On an exoskeleton's upper arm, a small motor drives a ball screw along a flat aluminium plate, and this part holds the motor at the plate's end. Measured along the plate from the shoulder hinge's centre, the motor's face is at −68 mm and its axis 25 mm off the plate; it has a 16 mm spigot and three M3 threads, 5 mm deep, on a 23 mm circle, and a coupling 14 mm across and 24 mm long follows from −57.5 mm. The plate has a slot 15.03 mm wide and 2 mm deep down its middle, which also guides the screw's far end, and four M4 threads at −53 and −43 mm, 17 mm to either side; hinge screws sunk in the plate begin at −20 mm, and the carriage's guide rail, which lies in the slot, at −21 mm. At the end of its travel a carriage strikes this part with 450 N at −22 mm, with a flat end 60 mm wide that begins 14 mm off the plate. Twenty a year.

The coupling forgives little offset, so the motor's axis has to come from the same slot as the screw's far end. A tongue 14.95 mm wide enters the slot with 0.08 mm of room. It is 1.5 mm high, so it never touches the bottom.

I mill the bracket from a 6061 block, 66 mm wide. A 10 mm end wall carries the motor: M3 × 14 screws from inside then reach 4 mm into its threads. Behind the wall an open pocket, 50 mm wide, leaves room for the coupling and for a key to the four M4 screws in the 8 mm floor.

The pocket leaves an 8 mm gusset on each side. They brace the end wall, and their square ends at −22 mm are what the carriage strikes, so the blow goes straight into the block and not into the motor. Ending there also keeps the bracket more than 1 mm clear of the hinge's screw recesses, and its tongue 1 mm clear of the rail.

CAD program (build123d, mm):

```python
"""Slide bracket.

z runs along the plate from the shoulder hinge's centre. The plate's face is x = 196, and the bracket stands off it toward smaller x.
"""

import math
from build123d import *

LEAD = 0.5  # lead-in chamfer
CLEAR = {3: 3.4, 4: 4.5, 5: 5.5, 6: 6.6, 8: 9, 10: 11}
SHOULDER_FACE = 208
PLATE_X = (196, SHOULDER_FACE)
PLATE_HEAD_W = 66
RAIL_W = 15
TONGUE_X = (PLATE_X[0], 197.5)
TONGUE_W = RAIL_W - 0.05  # the plate's slot is 15.03 wide
SCREW_X = 171
SLIDE_MOTOR_BOLT_R = 11.5
BRACKET_X, BRACKET_Z, BRACKET_FLOOR, GUSSET_Z, GUSSET_T = 154, (-68, -58), 188, -22, 8
BRACKET_BOLTS = [(y, z) for y in (-17, 17) for z in (-53, -43)]
ALONG_X, ALONG_Y, ALONG_Z = Plane.YZ, Plane.ZX, Plane.XY
CENTRE = [(0, 0)]


def polar(radius, angle):
    return radius * math.cos(math.radians(angle)), radius * math.sin(math.radians(angle))


def circle_of(radius, count, start=0):
    return [polar(radius, start + 360 * k / count) for k in range(count)]


def middle(span):
    return (span[0] + span[1]) / 2


def length(span):
    return span[1] - span[0]


def outline(points):
    """A polygon; a third number rounds that corner."""
    area = sum(a[0] * b[1] - a[1] * b[0] for a, b in zip(points, [*points[1:], points[0]]))
    with BuildSketch() as sketch:
        Polygon(*[p[:2] for p in points[:: 1 if area > 0 else -1]], align=None)
        for x, y, radius in (p for p in points if len(p) > 2 and p[2]):
            fillet(sketch.vertices().sort_by_distance((x, y, 0))[0], radius)
    return sketch.sketch


def oblong(xs, ys, radius=0):
    return outline([(xs[0], ys[0], radius), (xs[1], ys[0], radius), (xs[1], ys[1], radius), (xs[0], ys[1], radius)])


def both(width):
    return -width / 2, width / 2


def pad(sketch, span, plane=ALONG_Z, mode=Mode.ADD):
    extrude(plane.offset(span[0]) * sketch, length(span), dir=plane.z_dir, mode=mode)


def pocket(sketch, span, plane=ALONG_Z):
    pad(sketch, span, plane, Mode.SUBTRACT)


def boss(diameter, span, spots=CENTRE, plane=ALONG_Z, mode=Mode.ADD):
    with Locations(*[plane.location * Pos(x, y, middle(span)) for x, y in spots]):
        Cylinder(diameter / 2, abs(length(span)), mode=mode)


def drill(diameter, span, spots=CENTRE, plane=ALONG_Z):
    boss(diameter, span, spots, plane, Mode.SUBTRACT)


def flare(diameter, mouth, span, spots=CENTRE, plane=ALONG_Z):
    """A hole with a 90 degree mouth at the first end of span."""
    drill(diameter, span, spots, plane)
    with Locations(*[plane.location * Pos(x, y, span[0]) * Rot(180 * (length(span) < 0), 0, 0) for x, y in spots]):
        Cone(mouth / 2, diameter / 2, (mouth - diameter) / 2, align=(Align.CENTER, Align.CENTER, Align.MIN), mode=Mode.SUBTRACT)


def seat(diameter, span, spots=CENTRE, plane=ALONG_Z):
    flare(diameter, diameter + 2 * LEAD, span, spots, plane)


SLIDE_MOTOR_BOLTS = [(SCREW_X + x, y) for x, y in circle_of(SLIDE_MOTOR_BOLT_R, 3)]
SCREW_AT = [(SCREW_X, 0)]

with BuildPart() as part:
    pad(outline([(BRACKET_Z[0], BRACKET_X, 6), (BRACKET_Z[0], PLATE_X[0]), (GUSSET_Z, PLATE_X[0]), (GUSSET_Z, 177), (BRACKET_Z[1] + 2, BRACKET_X, 4)]),
        both(PLATE_HEAD_W), ALONG_Y)
    pocket(oblong((BRACKET_Z[1], 0), both(PLATE_HEAD_W - 2 * GUSSET_T), 6.5), (BRACKET_X, BRACKET_FLOOR),
           Plane((0, 0, 0), x_dir=(0, 0, 1), z_dir=(1, 0, 0)))
    pad(oblong(both(TONGUE_W), (BRACKET_Z[0], GUSSET_Z)), TONGUE_X, ALONG_X)
    seat(16, BRACKET_Z, SCREW_AT)
    drill(CLEAR[3], BRACKET_Z, SLIDE_MOTOR_BOLTS)
    drill(CLEAR[4], (BRACKET_FLOOR, PLATE_X[0]), BRACKET_BOLTS, ALONG_X)

result = part.part
```
